The right outer wing panel of a drone slides onto the centre wing and is locked by hand. This rib is the panel's inner end.

Datum: the panel's end face, trailing edge and flat underside; x runs outboard. The section is 320 long and about 38 high over its 0.8 mm skins. A square carbon socket, 25 mm, lies at y 208 on the lower skin and starts at the end face.

An 8 mm steel dowel enters at y 266, z 17 and reaches x 30. At x 20 an M6 hand screw comes down on it through the upper skin, leaning 9 degrees so that it stands square to the skin. Its cone point enters a groove round the dowel, 1.8 deep, and draws the panel home. Hard fingers make it push with 1.2 kN, at worst 2.4 kN. Its threaded brass insert is 10 long, for an 8 mm hole, with a head of 9.5 x 1.3.

At y 160, z 17 sits a plug, 14 across and 12 long, with a 1 mm flat toward the nose.

Rain must not get into the panel. 30 yearly.

The screw's push is the main load. It tries to lift the insert out toward the upper skin. The insert's knurled length of 8.7 mm in an 8 mm hole gives 219 mm² of nylon, so 2.4 kN makes 11 MPa of shear. A pull test on the first rib should confirm the insert's hold.

Seats in two directions on one rib call for powder-printed nylon, which needs no tool at this number.

The rib is 10 mm deep, for a good bond to the skins, and is notched for the carbon socket. Behind it, a block houses the dowel in a hole of 8.25 mm, loose enough to slide by hand.

The screw's boss is 18 mm across and runs right up to the upper skin. Bonded there all round the screw's hole, it keeps rain from running in under the skin. Rain can still creep along the dowel or down the screw's thread, and a hole that ran out through the end of the dowel's block at x 33 would let it into the panel. So that hole stops at x 31, 1 mm past the dowel's end, which leaves a wall of 2 mm.

The plug's seat has a matching flat, and a 10 mm hole lets its leads out. Four lightening holes stop 2 mm short of the end face, which stays closed.

CAD program (CadQuery, mm):

```python
"""Right root rib."""

import math
import cadquery as cq

GLUE = 0.1  # bond line
SKIN = 0.8
INSIDE = SKIN + GLUE
FOIL = [(0, 0), (0.339, 0.085), (0.574, 0.114), (0.748, 0.119), (0.853, 0.109), (0.946, 0.084), (1.022, 0.035), (0.966, 0.01), (0.856, 0), (0, 0)]
FOIL_RADII = [1.3, 2, 1.05, 0.45, 0.3, 0.02, 0.13, 1.6]
EDGE_CUT = 6.5
CHORD = 320
KINK = 1020
KINK_EDGE = 74
KINK_CHORD = 238
TUBE = 25
TUBE_Y = 208
CABLE_Y = 160
LOCK_X = 20
LOCK_Y = 266
DOWEL_Z = 17
DOWEL_D = 8
DOWEL_OUT = 30
LOCK_LEAN = 9
LOCK_SEAT, LOCK_LENGTH, LOCK_TIP = 16, 18, 2.5  # the insert's face and the screw's point lie so far from the dowel's axis
LOCK_D = 6
LOCK_BOSS = 18
INSERTS = {5: (6.4, 9.5, 8, 1), 6: (8, 10, 9.5, 1.3)}  # headed heat-set inserts: hole, length, head, its height
PLUG_D = 14
PLUG_LENGTH = 12
KEY_FLAT = 1  # every connector half and its seat have a flat so deep, toward the nose


def along_x(at, d, length):
    return cq.Workplane("YZ", origin=at).circle(d / 2).extrude(length)


def keyed(at, d, length):
    """A round with a flat toward y."""
    flat = d / 2 - KEY_FLAT
    half = math.sqrt((d / 2) ** 2 - flat ** 2)
    return (
        cq.Workplane("YZ", origin=at)
        .moveTo(flat, -half)
        .lineTo(flat, half)
        .threePointArc((-d / 2, 0), (flat, -half))
        .close()
        .extrude(length)
    )


def panel_station(x):
    """Trailing edge and chord; outboard of the kink, as if the taper went on."""
    return KINK_EDGE * x / KINK, CHORD + (KINK_CHORD - CHORD) * x / KINK


def foil(station):
    edge, chord = station
    size = chord + EDGE_CUT
    return [cq.Vector(edge - EDGE_CUT + u * size, w * size) for u, w in FOIL], [r * size for r in FOIL_RADII]


def outline(section, wall, aft):
    """A section's contour, wall inside its skin and cut off at y = aft: a start, three points for each arc, an end."""
    corners, radii = section
    ways = [(b - a).normalized() for a, b in zip(corners, corners[1:])]
    inward = [cq.Vector(w.y, -w.x) for w in ways]
    ends = [p + w * ((aft - p.x) / w.x) for p, w in ((corners[0] + inward[0] * wall, ways[0]), (corners[-1] + inward[-1] * wall, ways[-1]))]
    points = []
    for k, r in enumerate(radii):
        centre = corners[k + 1] - ways[k] * (r * math.tan(ways[k].getAngle(ways[k + 1]) / 2)) + inward[k] * r
        points += [centre - n.normalized() * (r - wall) for n in (inward[k], inward[k] + inward[k + 1], inward[k + 1])]
    return [ends[0], *points, ends[1]]


def profile(section, x, wall):
    """The closed outline at x, inside the skin; it ends where it is 1.2 thick."""
    points = outline(section, wall, section[0][0].x + 5 + 8.2 * wall)
    start, *arcs, end = [(p.x, p.y) for p in points]
    wire = cq.Workplane("YZ", origin=(x, 0, 0)).moveTo(*start)
    for first, middle, last in zip(arcs[::3], arcs[1::3], arcs[2::3]):
        wire = wire.lineTo(*first).threePointArc(middle, last)
    return wire.lineTo(*end).close().val()


JOINT_PORT = (0, CABLE_Y, DOWEL_Z)
LOCK = cq.Plane(cq.Location((LOCK_X, LOCK_Y, DOWEL_Z), (-LOCK_LEAN, 0, 0)))


def tube_notch():
    return (
        cq.Workplane("XY", origin=(0, TUBE_Y, -1))
        .rect(100, TUBE + 2 * GLUE)
        .extrude(1 + INSIDE + TUBE + GLUE)
    )


ROOT_RIB = 10
JOINT_RIB_HOLES = [(70, 9, 9), (96, 12, 16), (128, 15, 20), (240, 19, 16)]


def make_right_root_rib():
    """The lock's boss runs up to the upper skin, and is bonded to it all round the screw's hole."""
    rib, room = (
        cq.Solid.makeLoft([profile(foil(panel_station(x)), x, INSIDE) for x in (0, end)], True)
        for end in (ROOT_RIB, LOCK_X + LOCK_BOSS)
    )
    dowel_block = (
        cq.Workplane("YZ", origin=(ROOT_RIB - 1, LOCK_Y, DOWEL_Z))
        .rect(18, 16)
        .extrude(DOWEL_OUT + 3 - (ROOT_RIB - 1))
    )
    part = (
        cq.Workplane(LOCK)
        .circle(LOCK_BOSS / 2)
        .extrude(LOCK_TIP + LOCK_LENGTH)
        .intersect(cq.Workplane(obj=room))
        .union(cq.Workplane(obj=rib))
        .union(dowel_block)
        .union(along_x(JOINT_PORT, PLUG_D + 5, PLUG_LENGTH + 2))
        .cut(tube_notch())
        .cut(along_x((0, LOCK_Y, DOWEL_Z), DOWEL_D + 0.25, DOWEL_OUT + 1))  # blind, to keep the rain out of the panel
        .cut(insert_hole(LOCK_SEAT, LOCK_D, INSERTS[LOCK_D][2]))
        .cut(cq.Workplane(LOCK).circle((LOCK_D + 0.3) / 2).extrude(LOCK_SEAT))
        .cut(keyed(JOINT_PORT, PLUG_D + 2 * GLUE, PLUG_LENGTH))
        .cut(along_x(JOINT_PORT, 10, 30))
    )
    for y, z, d in JOINT_RIB_HOLES:
        part = part.cut(along_x((2, y, z), d, ROOT_RIB))
    return part


def insert_hole(seat, d, shank):
    """For a headed heat-set insert whose face lies at seat on the lock's axis, and for the shank above it."""
    hole, length, head, height = INSERTS[d]
    return (
        cq.Workplane(LOCK)
        .workplane(offset=seat)
        .circle((shank + 0.4) / 2)
        .extrude(16)
        .union(cq.Workplane(LOCK).workplane(offset=seat - height).circle(head / 2).extrude(height))
        .union(cq.Workplane(LOCK).workplane(offset=seat - length).circle(hole / 2).extrude(length))
    )


result = make_right_root_rib()
```
